Four leads run up through a robot's hollow neck and twist as the head turns 45° each way. Something must grip them below the neck, so that the twist never reaches the plugs.

Datum: neck axis at the underside of the plate above; x to the left, y rearward. The leads form an 8 mm bundle running upright at x 31, y 0.5. They are held 101 below the plate by a P-clip, whose M4 screw enters along x at y −10 from a seat at x 36. The plate has two M4 threads at x 49 and 61, y −6. Keep clear of the neck housing's flange, 32 in radius, a nut 11 across at x 36, y 15, and a hole in the plate that begins at x 72.

Allow a 20 N tug on the leads in any direction. Indoors, one per robot, 200 a year.

The clip's seat hangs 101 mm under the plate and faces sideways, so an L does the job: a foot on the plate and a leg down. It is laser cut from 5052 aluminium and bent once.

A 20 N sideways tug bends the leg at its top with 20 × 101 = 2,000 N mm. At 22 mm wide and 3 mm thick that is 61 MPa, well within the sheet's strength.

The leg's face at x 36 passes the housing's flange by 4 mm. The foot ends at x 68, short of the hole in the plate, and its width stays 4.5 mm clear of the nut. Two 4.5 mm holes take the plate's screws. A clinch nut in a 5.4 mm hole holds the clip's screw, so the clip closes with one tool. The corners are rounded to 3 mm, because leads lie close by.

The model, in OpenSCAD:

```openscad
// Lead hanger, as it hangs in the robot: the brief's datum, the neck axis at the plate's underside, lies at (0, 145, 1346).

$fn = 96;
eps = 0.01;

NECK_Y = 145;
BRACKET_T = 3;
PLATE_T = 4;
PLATE_TOP = 1350;
LEAD_BRACKET_W = 22;
HANGER_CLIP = [36, -10, 1245];

CLEAR_M4 = 4.5;
CLINCH_M4 = 5.4;  // self-clinching nut: hole

PLATE_UNDER = PLATE_TOP - PLATE_T;
HANGER_Y = NECK_Y + HANGER_CLIP[1] + 4;
HANGER_BOLTS = [for (x = [13, 25]) [HANGER_CLIP[0] + x, HANGER_Y]];
HANGER_SEAT = [HANGER_CLIP[0], NECK_Y + HANGER_CLIP[1], HANGER_CLIP[2]];

x = HANGER_CLIP[0];
t = BRACKET_T;
flange = 32;
bottom = HANGER_CLIP[2] - 9;
leg = PLATE_UNDER - bottom;
corner_r = 3;

function arc(c, r, from, to, n = 24) =
    [for (i = [0:n]) let (a = from + (to - from) * i / n) c + r * [cos(a), sin(a)]];

// The section of the bent sheet, r is the inside radius.
module bent(r) {
    c = [x + t + r, PLATE_UNDER - t - r];
    polygon(concat(
        [[x + flange, PLATE_UNDER]],
        arc(c, r + t, 90, 180),
        [[x, bottom], [x + t, bottom]],
        arc(c, r, 180, 90),
        [[x + flange, PLATE_UNDER - t]]
    ));
}

// Outline of one leg of the sheet, along +x, with its free corners rounded.
module tongue(length) {
    hull() {
        translate([-eps, -LEAD_BRACKET_W / 2])
            square([1, LEAD_BRACKET_W]);
        for (side = [-1, 1])
            translate([length - corner_r, side * (LEAD_BRACKET_W / 2 - corner_r)])
                circle(corner_r);
    }
}

module sheet() {
    intersection() {
        translate([0, HANGER_Y, 0])
            rotate([90, 0, 0])
                linear_extrude(LEAD_BRACKET_W + 2, center = true)
                    bent(t);
        translate([x, HANGER_Y, bottom - 1])
            linear_extrude(leg + 2)
                tongue(flange);
        translate([x - 1, HANGER_Y, PLATE_UNDER])
            rotate([0, 90, 0])
                linear_extrude(flange + 2)
                    tongue(leg);
    }
}

difference() {
    sheet();
    for (p = HANGER_BOLTS)
        translate([p[0], p[1], PLATE_UNDER - t - eps])
            cylinder(d = CLEAR_M4, h = t + 2 * eps);
    translate(HANGER_SEAT - [eps, 0, 0])
        rotate([0, 90, 0])
            cylinder(d = CLINCH_M4, h = t + 2 * eps);
}
```
